Inside a drone's hull, six blocks hold the arm roots. Their lower edges are already tied together; design the member that ties their upper edges, all in one level plane.

From the hull's centre, with the nose toward -y, the blocks take M3 screws at (±103, ±19), (±83, ±105.7) and (±50, ±124.7). At full thrust each block pushes inward on this member with up to 231 N, shared by its two screws.

The battery tray, 112 × 213 mm, is lowered through it about the centre. A battery plug of 36 × 14 mm stands up through it at (0, -123). Screws at (±32, -123) and (±26, 123) are driven from above. The hull leaves an oval of 244 × 406 mm at this level. The number needed is 40 a year, and mass counts.

Everything in the hull's middle has to pass, so this is a ring: 1.5 mm aluminium 7075-T6, laser-cut and anodised. The load lies in the sheet's plane, where a band 16 mm wide is stiff. Each screw presses its hole with 115 / (3 × 1.5) = 26 MPa.

The band's middle line runs straight from screw to screw, through all twelve 3.4 mm holes. At nose and tail it goes on to (±26, ±146) instead of cutting straight across. That takes it round the battery plug with 8 mm to spare, and leaves the panel screws open to a driver.

The window's corners are rounded to 10 mm. The ring is too limp for tumbling, so its edges are brushed by hand before anodising.

CAD program (build123d, mm):

```python
"""Top frame. A ring over the root blocks; battery and tray pass through it."""

from math import atan2, cos, radians, sin
from build123d import *

BEARINGS = (300, 0, 60, 120, 180, 240)
M3_CLEAR = 3.4
SIDE_ROOT = 100
SLANT_ROOT = 130
BLOCK_T = 6
BLOCK_SCREWS = 38
FRAME_T = 1.5
FRAME_ROUND = 10
TOP_W = 16
TOP_NOSE = (26, 146)


def quarters(x, y):
    return [(x, y), (-x, y), (-x, -y), (x, -y)]


def turned(x, y, angle):
    a = radians(angle)
    return x * cos(a) - y * sin(a), x * sin(a) + y * cos(a)


def stub_root(bearing):
    return SLANT_ROOT if bearing % 180 else SIDE_ROOT


BLOCK_HOLES = [turned(stub_root(a) + BLOCK_T / 2, s * BLOCK_SCREWS / 2, a) for a in BEARINGS for s in (-1, 1)]


def holes(d, places):
    with BuildSketch() as pattern:
        with Locations(*places):
            Circle(d / 2)
    return pattern.sketch


with BuildSketch() as middle:
    Polygon(*sorted(BLOCK_HOLES + quarters(*TOP_NOSE), key=lambda p: atan2(p[1], p[0])), align=None)
with BuildSketch() as window:
    offset(middle.sketch, -TOP_W / 2, kind=Kind.INTERSECTION)
    fillet(window.vertices(), FRAME_ROUND)
with BuildPart() as frame:
    with BuildSketch():
        offset(middle.sketch, TOP_W / 2)
        add(window.sketch, mode=Mode.SUBTRACT)
        add(holes(M3_CLEAR, BLOCK_HOLES), mode=Mode.SUBTRACT)
    extrude(amount=FRAME_T)

result = frame.part
```
